This shell carries a micro servo's motor, sensor and gear pin. X runs from the lead end, Z from the servo's base.

- Adjoining shells meet it at Z 5.8 and 16.3, outline 23 x 12.2 mm. The lower one has side lips 16 long, 0.45 thick and 0.4 high, with inner faces 5.1 mm from the centreline. The upper has 1 mm walls and corner posts of 1.4 radius.
- Four 1 mm screws pass through, 1.45 mm in from the faces.
- Motor: X 17.4, 10 mm round with flats 8 apart along X, front at Z 14.9, nose 4 x 0.7. It enters from below.
- Sensor: X 6, 8.6 x 3.2 mm, base at Z 12.5, from above. Its key, 1.2 x 4.6, points down at X 8.8.
- Pin: X 11.8, 1 mm, foot at Z 13.5, 20 N sideways. Its 9.7 mm gear starts at Z 16.05.

Pushes on the output reach the sensor's base. The inside must be visible. 1,000,000 a year.

Motor and sensor enter from opposite sides, so I put a 1.4 mm deck at the top, with an open room below it for the motor. Clear ABS keeps them visible, and injection moulding forms every seat in one shot.

Bought parts vary, so ribs crush to hold them: four on the motor's round sides and six round the sensor, each with 0.05 mm of crush. Four flats in the deck's hole centre the motor's nose. Two ribs beside one motor flat stop it turning.

The sensor sits in a cup whose 1.2 mm floor takes the push and has a slot for the key. The pin is pressed 2.5 mm deep with 0.01 mm of interference; 20 N over about 2.3 mm of grip is 9 MPa. A boss below gives that depth. A well 0.4 mm deep clears the gear, which runs on a small raised seat.

Walls are 0.95 mm with half a degree of draft. That draft brings the side walls to 10.14 mm apart at the deck, which clears the 10 mm motor by 0.07 mm a side and leaves the holding to the ribs. Walls of 1.05 mm would come to 9.94 mm apart there and pinch it by 0.03 mm a side. The long screw holes widen from their middle to both ends, so two core pins can meet there.

CAD program (build123d, mm):

```python
"""Middle shell."""

from math import cos, radians, sin, tan
from build123d import *

LENGTH = 23
WIDTH = 12.2
WALL = 1
CORNER_R = 0.6
FLOOR_T = 1.2
DECK_T = 1.4
MIDDLE_WALL = 0.95  # clears the motor at the deck, where the draft has narrowed the room
DRAFT = 0.5
SEAM_Z = 5.8
DECK_Z = 16.3
DECK_UNDER_Z = DECK_Z - DECK_T
OUTPUT_X, GEAR_CENTRES, MOTOR_CENTRES = 6, 5.8, 5.6
PIN_X = OUTPUT_X + GEAR_CENTRES
MOTOR_X = PIN_X + MOTOR_CENTRES
LEAD_IN, FINE_LEAD_IN, TAPER = 0.2, 0.1, 0.05  # chamfers, and what short cones narrow by
SCREW_INSET = 1.45
SCREW_HOLE_D = 1.1
POST_R = 1.4
SCREW_POINTS = [(x, s * (WIDTH / 2 - SCREW_INSET)) for x in (SCREW_INSET, LENGTH - SCREW_INSET) for s in (-1, 1)]
LIP_H, LIP_PLAY, SIDE_LIP_L, SIDE_LIP_T, END_LIP_T = 0.4, 0.05, 16, 0.45, 0.4
MOTOR_PLAY = 0.1
INSIDE_R = 0.25
MOTOR_RIB_T, MOTOR_RIB_GAP, MOTOR_RIB_H = 1.2, 4.6, 3.5
CRUSH_RIB_R, CRUSH_RIB_LEAD_IN, POT_RIBS, CAN_RIB_H, CAN_RIB_ANGLES = 0.4, 0.6, 6, 3.6, (70, 110, 250, 290)
PIN_PRESS = 0.01
CRUSH = 0.1  # on the diameter, for ribs and flats that are crushed
WELL_D, WELL_DEPTH, PIN_SEAT_H = 10.1, 0.4, 0.1
PIN_SEAT_Z = DECK_Z - WELL_DEPTH + PIN_SEAT_H
PIN_D = 1
PIN_Z = 13.5
PIN_BOSS_D = 2.8
PIN_BOSS_Z = 12.6
MOTOR_D = 10
MOTOR_FLATS = 8
NOSE_D = 4
POT_D, POT_H, POT_Z, POT_PLAY, POT_KEY = 8.6, 3.2, 12.5, 0.15, (1.2, 4.6)
LEG_X = 8.8
UP = (Align.CENTER, Align.CENTER, Align.MIN)
DOWN = (Align.CENTER, Align.CENTER, Align.MAX)


def polar(r, angle):
    return r * cos(angle), r * sin(angle)


def drafted(sketch, height, end_r=0):
    """One outline drawn out along Z, up or down, narrowing by the draft as it goes; end_r rounds the far end's edge."""
    way = (0, 0, 1 if height > 0 else -1)
    with BuildPart() as prism:
        extrude(sketch, abs(height), dir=way)
        draft(prism.faces().filter_by(Plane.XY, reverse=True), Plane(sketch.faces()[0].center(), z_dir=way), DRAFT)
        if end_r:
            fillet(prism.faces().filter_by(Plane.XY).sort_by(Axis((0, 0, 0), way))[-1].edges(), end_r)
    return prism.part


def outline(z, length=LENGTH):
    """The case's outline at height z."""
    with BuildSketch(Plane.XY.offset(z)) as sketch:
        with Locations((LENGTH / 2, 0)):
            RectangleRounded(length, WIDTH, CORNER_R)
    return sketch.sketch


def corners(z, radius):
    """Four blocks that fill the case's corners, each rounded about its screw."""
    size = 6
    with BuildSketch(Plane.XY.offset(z)) as sketch:
        out = size / 2 - radius
        with Locations([(x + (out if x > LENGTH / 2 else -out), y + (out if y > 0 else -out)) for x, y in SCREW_POINTS]):
            RectangleRounded(size, size, radius)
    return sketch.sketch


def room(z, post_r=POST_R, wall=WALL):
    """The inside of a shell at height z, between its corner posts."""
    posts = corners(0, post_r)
    with BuildSketch(Plane.XY.offset(z)) as sketch:
        with Locations((LENGTH / 2, 0)):
            Rectangle(LENGTH - 2 * wall, WIDTH - 2 * wall)
        add(posts, mode=Mode.SUBTRACT)
    return sketch.sketch


def motor_seat(z):
    """What the motor's round sides take off the two posts beside it."""
    with BuildSketch(Plane.XY.offset(z)) as sketch:
        with Locations((MOTOR_X, 0)):
            Circle(MOTOR_D / 2 + MOTOR_PLAY)
        with Locations((LENGTH - SCREW_INSET, 0)):
            Rectangle(2 * POST_R, WIDTH, align=(Align.MAX, Align.CENTER), mode=Mode.INTERSECT)
    return sketch.sketch


def crush_ribs(plane, held_d, angles, height):
    """Ribs that rise from the plane round a part of diameter held_d, which crushes them; each ends in a lead-in."""
    with BuildPart() as ribs:
        with Locations(plane), Locations([(*polar((held_d - CRUSH) / 2 + CRUSH_RIB_R, radians(a)), height - CRUSH_RIB_LEAD_IN) for a in angles]):
            Cylinder(CRUSH_RIB_R, height - CRUSH_RIB_LEAD_IN, align=DOWN)
            Cone(CRUSH_RIB_R, CRUSH_RIB_R / 8, CRUSH_RIB_LEAD_IN, align=UP)
    return ribs.part


with BuildPart() as shell:
    add(drafted(outline(SEAM_Z), DECK_Z - SEAM_Z))
    add(drafted(room(SEAM_Z, wall=MIDDLE_WALL), DECK_UNDER_Z - SEAM_Z, INSIDE_R), mode=Mode.SUBTRACT)
    add(drafted(motor_seat(SEAM_Z), DECK_UNDER_Z - SEAM_Z), mode=Mode.SUBTRACT)
    # Rebates for the bottom cover's lips
    with BuildSketch(Plane.XY.offset(SEAM_Z)):
        with Locations((LENGTH / 2, 0)):
            Rectangle(SIDE_LIP_L + 2 * LIP_PLAY, WIDTH - 2 * (WALL - SIDE_LIP_T - LIP_PLAY))
    extrude(amount=LIP_H + 2 * LIP_PLAY, taper=4, mode=Mode.SUBTRACT)
    # Four crush ribs hold the motor's round sides, and two ribs beside its flat clock it
    add(crush_ribs(Plane((MOTOR_X, 0, DECK_UNDER_Z), x_dir=(1, 0, 0), z_dir=(0, 0, -1)), MOTOR_D, CAN_RIB_ANGLES, CAN_RIB_H))
    rib_l = (WIDTH - WALL - MOTOR_RIB_GAP) / 2
    with BuildSketch(Plane.XY.offset(DECK_UNDER_Z)):
        with Locations((MOTOR_X - (MOTOR_FLATS + MOTOR_RIB_T) / 2 - MOTOR_PLAY, 0)), GridLocations(0, MOTOR_RIB_GAP + rib_l, 1, 2):
            Rectangle(MOTOR_RIB_T, rib_l)
    extrude(amount=-MOTOR_RIB_H, taper=DRAFT)
    # The pin's boss
    with BuildSketch(Plane.XY.offset(DECK_UNDER_Z)):
        with Locations((PIN_X, 0)):
            Circle(PIN_BOSS_D / 2)
    extrude(amount=PIN_BOSS_Z - DECK_UNDER_Z, taper=DRAFT)
    # The potentiometer's cup, open to the gears. Its floor takes a push on the output, and has a slot for key and legs
    with BuildSketch(Plane.XY.offset(DECK_UNDER_Z)):
        with Locations((OUTPUT_X, 0)):
            Circle(POT_D / 2 + POT_PLAY + WALL)
        with Locations((WALL / 2, 0)):
            Rectangle(LEG_X - WALL / 2, WIDTH - WALL, align=(Align.MIN, Align.CENTER))
    extrude(amount=POT_Z - FLOOR_T - DECK_UNDER_Z, taper=DRAFT)
    with Locations((OUTPUT_X, 0, POT_Z)):
        Cone(POT_D / 2 + POT_PLAY - TAPER, POT_D / 2 + POT_PLAY, DECK_Z - POT_Z, align=UP, mode=Mode.SUBTRACT)
    add(crush_ribs(Plane((OUTPUT_X, 0, POT_Z)), POT_D, [(k + 0.5) * 360 / POT_RIBS for k in range(POT_RIBS)], POT_H))
    with Locations((LEG_X, 0, POT_Z)):
        Box(POT_KEY[0] + 2 * LIP_PLAY, POT_KEY[1] + 2 * LIP_PLAY, FLOOR_T, align=DOWN, mode=Mode.SUBTRACT)
    # End lips fit between the top shell's posts
    with BuildSketch(Plane.XY.offset(DECK_Z)):
        with Locations((LENGTH / 2, 0)), GridLocations(LENGTH - 2 * (WALL + LIP_PLAY) - END_LIP_T, 0, 2, 1):
            Rectangle(END_LIP_T, WIDTH - 2 * (SCREW_INSET + POST_R + LIP_PLAY))
    extrude(amount=LIP_H, taper=4)
    # The first wheel's well and seat, and the hole that the pin is pressed into
    with Locations((PIN_X, 0, DECK_Z)):
        Cone(WELL_D / 2 - TAPER, WELL_D / 2, WELL_DEPTH, align=DOWN, mode=Mode.SUBTRACT)
    with Locations((PIN_X, 0, PIN_SEAT_Z)):
        Cone(PIN_D + TAPER, PIN_D, PIN_SEAT_H, align=DOWN)
    with Locations((PIN_X, 0, PIN_SEAT_Z)):
        CounterSinkHole((PIN_D - PIN_PRESS) / 2, PIN_D / 2 + FINE_LEAD_IN, PIN_SEAT_Z - PIN_Z, 90)
    # The motor's nose crushes four flats in a loose bore, which centres it
    with BuildSketch(Plane.XY.offset(DECK_UNDER_Z)):
        with Locations((MOTOR_X, 0)):
            Circle((NOSE_D + CRUSH) / 2)
            Rectangle(NOSE_D - CRUSH, NOSE_D - CRUSH, rotation=45, mode=Mode.INTERSECT)
    extrude(amount=DECK_T, mode=Mode.SUBTRACT)
    with Locations((MOTOR_X, 0, DECK_UNDER_Z)):
        Cone(NOSE_D / 2 + CRUSH, NOSE_D / 2 - CRUSH, LEAD_IN, align=UP, mode=Mode.SUBTRACT)
    # The screw holes widen from their middle to both ends
    half = (DECK_Z - SEAM_Z) / 2
    mouth_r = SCREW_HOLE_D / 2 + half * tan(radians(DRAFT))
    with Locations([(x, y, SEAM_Z + half) for x, y in SCREW_POINTS]):
        Cone(SCREW_HOLE_D / 2, mouth_r, half, align=UP, mode=Mode.SUBTRACT)
        Cone(mouth_r, SCREW_HOLE_D / 2, half, align=DOWN, mode=Mode.SUBTRACT)

result = shell.part
```
